Wanted: a cover for the open side of a robot's upper arm, 100 a year, light and smooth to the touch.

Datum: the arm plate's outer face, z outward, x from the shoulder axis to the elbow.
- A motor comes through the plate at x 98 and ends at z 12. The circuit board behind it measures 42 along x and 56 across, and its parts reach z 22.5.
- From x 120 to 212 there are only wires, up to z 8 near x 140 and lower beyond.
- The plate has M2.5 threads, 10 mm deep, at x 66.5, 142 and 204, y ±35. Its edges lie at about y ±42.
- With the arm leaning fully back, the shoulder's cheek stands across the arm at x 41.
- At the elbow a bearing cap begins at x 231.5.

The cover carries no load except handling.

At 100 a year a mould for a part this size does not pay, so the cover is sintered in PA12, then sanded and painted.

It runs from x 42.5 to 228, which clears the cheek by 1.5 mm and the bearing cap by 3.5 mm, and is 80 mm wide. Over the motor it is 28 mm high. With a 2 mm wall, that leaves 3.5 mm above the board's parts. Between x 120 and 165 it ramps down to 10 mm, since only wires lie beyond. The upper edges have a broad bevel.

Long screws from the top would be clumsy, so the six screws sit low, on 2 mm of nylon: two in the flat edge beside the motor, four at the bottom of wells. An M2.5 × 8 then reaches 6 mm into the plate. Each well stands in an 8.5 mm boss, with a wall of about 1.6 mm round the screw's head.

The model, in build123d:

```python
"""Arm cover. Here z = 0 is the middle of the arm: the plate's outer face lies at z = -42, and the cover rises from it toward -z, to -70."""

from build123d import *

UPPER_ARM = 260
WALL = 2
CLEARANCE = {2: 2.4, 2.5: 2.9, 3: 3.4, 4: 4.5, 5: 5.5, 6: 6.6}
COUNTERBORE = {2: 4.4, 2.5: 5.2, 3: 6.2, 4: 7.6, 5: 9.5, 6: 11}


def grid(us, vs):
    return [(u, v) for u in us for v in vs]


def both(size):
    return -size, size


ARM_OUT = 42
ARM_HALF = 42.5
ARM_COVER_FROM, ARM_COVER_TO, ARM_COVER_HALF, ARM_COVER_HIGH, ARM_COVER_LOW, ARM_COVER_RAMP = 42.5, 228, 40, 70, 52, (120, 165)  # its height leaves 3.5 over the parts of the elbow's board
ARM_COVER_SCREWS, ARM_COVER_SEAT = grid((66.5, 142, 204), both(35)), 2
CUT, KEEP = Mode.SUBTRACT, Mode.INTERSECT


def outline(corners):
    """A face from corners (u, v), or (u, v, radius) where they are rounded."""
    with BuildSketch() as sketch:
        Polygon(*[c[:2] for c in corners], align=None)
        for u, v, radius in (c for c in corners if len(c) > 2 and c[2]):
            fillet(sketch.vertices().sort_by_distance((u, v, 0))[0], radius)
    return sketch.face()


def rectangle(u0, u1, v0, v1, radius=0):
    return outline([(u0, v0, radius), (u1, v0, radius), (u1, v1, radius), (u0, v1, radius)])


def chamfered(corners):
    """The corners of a turned outline, with its chamfers drawn out."""
    points = []
    for before, corner, after in zip(corners[-1:] + corners[:-1], corners, corners[1:] + corners[:1]):
        here = Vector(corner[:2])
        points += [tuple(here + (Vector(other[:2]) - here).normalized() * corner[2])[:2] for other in (before, after)] if len(corner) > 2 else [corner]
    return points


def prism(face, start, end, axis="Z", mode=Mode.ADD):
    """Extrudes a face along an axis; u and v are the other two axes in the order x, y, z."""
    low = min(start, end)
    plane = {"X": Plane.YZ.offset(low), "Y": Plane.XZ.offset(-low), "Z": Plane.XY.offset(low)}[axis]
    return extrude(plane * face, abs(end - start), dir=[float(axis == a) for a in "XYZ"], mode=mode)


def rod(d, start, end, at=((0, 0),), axis="Z", mode=Mode.ADD):
    for centre in at:
        prism(Pos(*centre) * Face(Wire.make_circle(d / 2)), start, end, axis, mode)


def turned(corners, mode=Mode.ADD):
    return revolve(Plane.XZ * outline(chamfered(corners)), Axis.Z, mode=mode)


def spots(way, level, points):
    """Places on a face that looks along way ("+Z", "-X"), with their z out of the face."""
    k = "XYZ".index(way[1])
    return [Location(Plane((*p[:k], level, *p[k:]), z_dir=[float(way[0] + "1") * (i == k) for i in range(3)])) for p in points]


def sunk(places, depth):
    return [place * Pos(0, 0, -depth) for place in places]


def holes(places, steps, above=0):
    """Cuts a stepped hole at each place; steps are (diameter, depth)."""
    corners = [(0, above), *([(steps[0][0] / 2, above)] if above else []), *[(d / 2, -depth) for d, depth in steps]]
    tool = turned(corners + ([(0, corners[-1][1])] if corners[-1][0] else []), Mode.PRIVATE)
    with Locations(*places):
        add(tool, mode=CUT)


def counterbored(places, d, depth, sink, above=0):
    holes(places, [(COUNTERBORE[d], 0), (COUNTERBORE[d], sink), (CLEARANCE[d], sink), (CLEARANCE[d], depth)], above)


def arm_cover_hump(inset):
    """The raised part of the arm's cover: high over the motor, a ramp, low toward the elbow, bevelled all round."""
    half, start, end = ARM_COVER_HALF - inset, 55 + inset, ARM_COVER_TO - inset
    high, low = inset - ARM_COVER_HIGH, inset - ARM_COVER_LOW
    with BuildPart() as hump:
        prism(outline([(start, 15 - half, 12 - inset), (101, -half, 40), (end, -half, 12 - inset), (end, half, 12 - inset), (101, half, 40), (start, half - 15, 12 - inset)]), inset - ARM_OUT, -2 * ARM_OUT)
        prism(outline([(0, high), (ARM_COVER_RAMP[0], high, 12), (ARM_COVER_RAMP[1], low, 6), (UPPER_ARM, low), (UPPER_ARM, 0), (0, 0)]), *both(ARM_HALF), "Y", KEEP)
        tops = [f for f in hump.faces() if f.normal_at().Z < -0.5]
        chamfer([e for f in tops for e in f.edges() if abs(e.center().Y) > 1 or not start + 1 < e.center().X < end - 1], 8 - 0.5 * inset)
    return hump.part


def screw_wells(places, d, seat_depth, height):
    """Holes for screws that sit low in a cover; places lie on the cover's seating face."""
    counterbored(sunk(places, -seat_depth - 1), d, seat_depth + 1, 1, height)


with BuildPart() as room:
    add(arm_cover_hump(WALL))
    rod(8.5, 0, -ARM_COVER_HIGH, ARM_COVER_SCREWS, mode=CUT)
with BuildPart() as cover:
    prism(rectangle(ARM_COVER_FROM, ARM_COVER_RAMP[0], *both(ARM_COVER_HALF), 12), -ARM_OUT, -ARM_OUT - 4)
    add(arm_cover_hump(0))
    add(room.part, mode=CUT)
    screw_wells(spots("-Z", -ARM_OUT, ARM_COVER_SCREWS), 2.5, ARM_COVER_SEAT, ARM_COVER_HIGH - ARM_OUT)

result = cover.part
```
